Three power transistors and a diode are screwed in a row to an earth-side heat sink, but their metal backs are live. Something must part them electrically and still pass the heat.

- Voltage between backs and sink: up to 390 V.
- Heat per device, in order: 13, 6, 4 and 4 W.
- Measured along the row from the first device's centre: centres at 0, 18, 36 and 54 mm. Bodies are 15.9 mm wide and reach from 5.9 to 26.9 mm above the circuit board.
- M3 clamp screws 20.7 mm above the board.
- The sink's flat face ends at 63 mm along the row and 30 mm above the board.
- A bridge rectifier with an insulated case starts at −9 mm. It must sit on bare metal.
- Sink temperature up to 110 °C.
- Quantity: 100,000 a year.

One sheet behind all four devices is a single piece to place, and leaves no joints between devices. I choose filled silicone, 0.5 mm thick, cut on a steel-rule die. It stands the heat, and the screws press it into both faces. The heat crosses only the metal back, about 14 × 17 mm. With a grade of 3 W/(m·K), the hottest device sees 0.0005 / (3 × 0.014 × 0.017) = 0.7 K/W, so 13 W costs about 9 K.

The sheet runs from −8 to 64.5 mm along the row, measured as in the brief. At the far end that is 1.5 mm past the sink, so a leakage path has to go round the overhang. It covers the height from 0.2 mm above the board to the top of the sink, which backs the leads as well. Four 3.4 mm holes pass the screws.

The tight place is beside the bridge. At the brief's 18 mm pitch, a pad that stops 0.2 mm short of it would reach only 0.85 mm past the first device's body. The metal back ends about 1 mm inside the body, so the surface path to the bare sink would be 1 + 0.85 + 0.5 = 2.35 mm, where mains to earth wants at least 2.5 mm. And a steel-rule die holds only about ±0.4 mm, so the pad could end up under the bridge.

So I close the devices up to a 17 mm pitch, while the last one stays at 54 mm. The first then stands at 3 mm, and the bodies are still 1.1 mm apart. The pad starts at −8 mm, clears the bridge by 1 mm and gives a path of 1 + 3.05 + 0.5 = 4.55 mm. That edge still needs a voltage test.

I ask the designers of the sink and the board to put their holes for the devices at the same centres. Two screws beside the row shift too. The sink's foot screw at 45 mm moves to 45.5 mm, midway between the leads on either side. The board screw in front of the second device moves 1 mm away from the row, with its standoff and its hole in the liner, as its washer would otherwise pass that device's clamp screw by only 0.1 mm.

The model, in FreeCAD:

```python
"""Thermal pad. It lies behind the live tabs; the bridge has an insulated case, and sits on the sink with paste.

y runs along the row, with the first device's centre at y = 114 (3 mm in the brief's measure); z runs up, with the board's top at z = 7.6.
The sink's flat face lies at x = -13.5, and the devices stand on its +x side.
"""

import FreeCAD as App
import Part
from FreeCAD import Vector

CLEAR_D = 3.4
BOARD_Z = 6
BOARD_T = 1.6
DECK = BOARD_Z + BOARD_T
PAD_T = 0.5
SINK_X = -13.5
SINK_H = 30
FIN_T = 1.0
FIN_PITCH = 3.3
FINS_ABOVE = 3
FIN_OFF = (CLEAR_D + FIN_T) / 2             # one gap is wider, for the screws
CLAMP_Z = SINK_H - FIN_T / 2 - (FINS_ABOVE - 1) * FIN_PITCH - FIN_OFF  # JEDEC TO-247: the leads' shoulders end 19.3 under the hole
SINKS = {"primary": {"ends": (71.5, 174)}}

ys = [114 + 17 * i for i in range(4)]
y0, y1 = ys[0] - 11, SINKS["primary"]["ends"][1] + 1.5  # starts 1 mm clear of the bridge, as the die holds only 0.4
z0, z1 = DECK + 0.2, DECK + SINK_H

pad = Part.makeBox(PAD_T, y1 - y0, z1 - z0, Vector(SINK_X, y0, z0))
pad = pad.makeFillet(1, [e for e in pad.Edges if e.BoundBox.XLength > PAD_T / 2])
holes = [
    Part.makeCylinder(CLEAR_D / 2, PAD_T, Vector(SINK_X, y, DECK + CLAMP_Z), Vector(1, 0, 0))
    for y in ys
]

result = pad.cut(holes)
Part.show(result)
```
